- Separates two light sensors of the same size, the first retro-reflective and the second diffuse, stacked on one pair of screws, at the exit of a tray feeder.
- Datum: rear face of the first sensor, midway between the screws; x is the way both sensors look, y rearward, z up, in mm.
- Screws: M3 x 30 at z ±12.7. They pass both sensors, each 11 thick, into a plate and need at least 4.5 of thread there.
- Sensor faces: x -16 to 4, z ±15.5. Lenses end at x 4.5; each optical axis is 5.5 from either face of its sensor.
- The second sensor must see the flat side of a parked runner. The runner begins at y 5, and its corner is chamfered as far as y 7.
- Pallets pass at x 12.3.
- No load but the screws' clamping; clean room-temperature air.
- 50 needed each year.

With the sensors face to face, the second axis would lie at y 5.5, on the runner's chamfer, which throws the light aside. It needs at least 1.5 more to reach the flat. The screws allow 3.5 at most: 30 less two sensors of 11 and 4.5 of thread.

A 3 mm sheet falls between the two. It puts the axis at 8.5, 1.5 onto the flat, and leaves 5 of thread. As sheet stock sets the thickness, the part is only a laser-cut outline in 5052 with two 3.4 holes, and has no bends.

The plate is 21 x 35, so it backs the whole of both sensor faces and stands 2 over them above and below. In front it reaches x 5, half a millimetre past the lenses, which blocks the straight path from one lens to the other. The passing pallets stay 7.3 away.

The part in build123d (millimetres):

```python
"""Sensor spacer."""

from build123d import *

X, Y, Z, ORIGIN = Vector(1, 0, 0), Vector(0, 1, 0), Vector(0, 0, 1), Vector(0, 0, 0)
SIDES = (-1, 1)
EYE_HOLES = 25.4
EYE_SPACER = 3
EYE_SPACER_W, EYE_SPACER_H, EYE_SPACER_SHIFT = 21, 35, 5.5
CLEARANCE = {3: 3.4, 4: 4.5, 5: 5.5, 6: 6.6}
LOW = (Align.MIN, Align.MIN, Align.MIN)
ON_Y = (Align.CENTER, Align.MIN, Align.CENTER)
ON_Z = (Align.CENTER, Align.CENTER, Align.MIN)
CUT = Mode.SUBTRACT


def facing(at, way):
    """The place at a point whose z axis points along way; its x axis stays level."""
    return Plane(origin=at, x_dir=Y if abs(way.X) else X, z_dir=way).location


def pair(middle, span):
    return [middle + span * s / 2 for s in SIDES]


def block(size, at=ORIGIN, align=LOW, mode=Mode.ADD):
    with Locations(at):
        Box(*size, align=align, mode=mode)


def boss(d, length, *spots, way=Z, mode=Mode.ADD):
    with Locations([facing(at, way) for at in spots or [ORIGIN]]):
        Cylinder(d / 2, length, align=ON_Z, mode=mode)


def bore(d, length, *spots, way=Z):
    boss(d, length, *spots, way=way, mode=CUT)


with BuildPart() as spacer:
    block((EYE_SPACER_W, EYE_SPACER, EYE_SPACER_H), X * -EYE_SPACER_SHIFT, ON_Y)
    bore(CLEARANCE[3], EYE_SPACER, *pair(ORIGIN, Z * EYE_HOLES), way=Y)

result = spacer.part
```
